- Takes a track motor's torque out through the wall of a watertight box to a plastic pinion in the water.
- Datum: inner face of the ball bearing, measured outward, mm.
- Bearing 608 (bore 8) at 0 to 7; lip seal 8 x 22 x 7 at 7 to 14. The shaft must not slide outward through them.
- Inside: a coupling with an 8 mm bore from −11.2 to −4.5. Its M3 set screw stands at −7.85. The coupling floats and supports nothing.
- Outside: the pinion's hub slides on from 17 and is held by an M3 x 10 screw through a 3 mm floor at 30. The hub runs in a second bearing farther out.
- Torque 0.55 N m, 1.0 N m at a stall; 125 rpm, both ways.
- Chlorinated water outside, dry inside. 40,000 a year.

Bearing and seal fix the diameter at 8 mm, and it is ample: at a stall the shear stress in the round section is 16 x 1030 / (π x 8³) = 10 MPa. Chlorinated water decides the steel, 316. The shaft is turned from bar, which gets the bearing seat, the seal's track and the thread on one axis.

A collar 11 mm across and 3.5 long bears on the bearing's inner ring and stops the shaft from moving outward. It leaves 1 mm to the coupling.

Torque passes through flats, 1 mm deep, milled on the same side at both ends. The outer one is 13.5 mm long and fits a D-shaped bore in the pinion. The inner one, 6.5 mm long, gives the set screw a face to press on, so it raises no burr that would jam the coupling.

The outer end is tapped M3, 8.5 mm deep. The surface is polished for the seal's lips.

CAD program (CadQuery, mm):

```python
"""Drive shaft. Its collar bears on the 608's inner ring at z = 0. One flat takes the pinion, the other the coupling's set screw."""

import math
import cadquery as cq

SHAFT_D = 8
SHAFT_FLAT = 3
COLLAR_D = 11
COLLAR_L = 3.5
SHAFT_L = 30
FLAT_L = 13.5
TAIL_L = 11
TAIL_FLAT_L = 6.5
TAP_DEPTH, DRILL_DEPTH = 8.5, 11  # M3 in the outer end


def slope(degrees):
    return math.tan(math.radians(degrees))


def turned(profile):
    """An (r, z) outline turned about the upright through the origin."""
    return cq.Workplane("XZ").polyline(profile).close().revolve(360, (0, 0), (0, 1))


def tapped_end(z):
    return turned([(0, z), (1.5, z), (1.5, z - TAP_DEPTH), (1.25, z - TAP_DEPTH), (1.25, z - DRILL_DEPTH), (0, z - DRILL_DEPTH - 1.25 / slope(59))])


collar, body = COLLAR_D / 2, SHAFT_D / 2
shaft = turned([
    (0, -TAIL_L), (body - 0.5, -TAIL_L), (body, 0.5 - TAIL_L), (body, -COLLAR_L),
    (collar - 0.5, -COLLAR_L), (collar, 0.5 - COLLAR_L), (collar, -0.5), (collar - 0.5, 0), (body, 0),
    (body, SHAFT_L - 1), (body - 0.5, SHAFT_L), (0, SHAFT_L),
]).cut(tapped_end(SHAFT_L))
for z in (SHAFT_L - FLAT_L, TAIL_FLAT_L - TAIL_L - SHAFT_L):
    shaft = shaft.cut(
        cq.Workplane("XY", origin=(SHAFT_FLAT, 0, z)).box(SHAFT_D, SHAFT_D, SHAFT_L, centered=(False, True, False))
    )

result = shaft
```
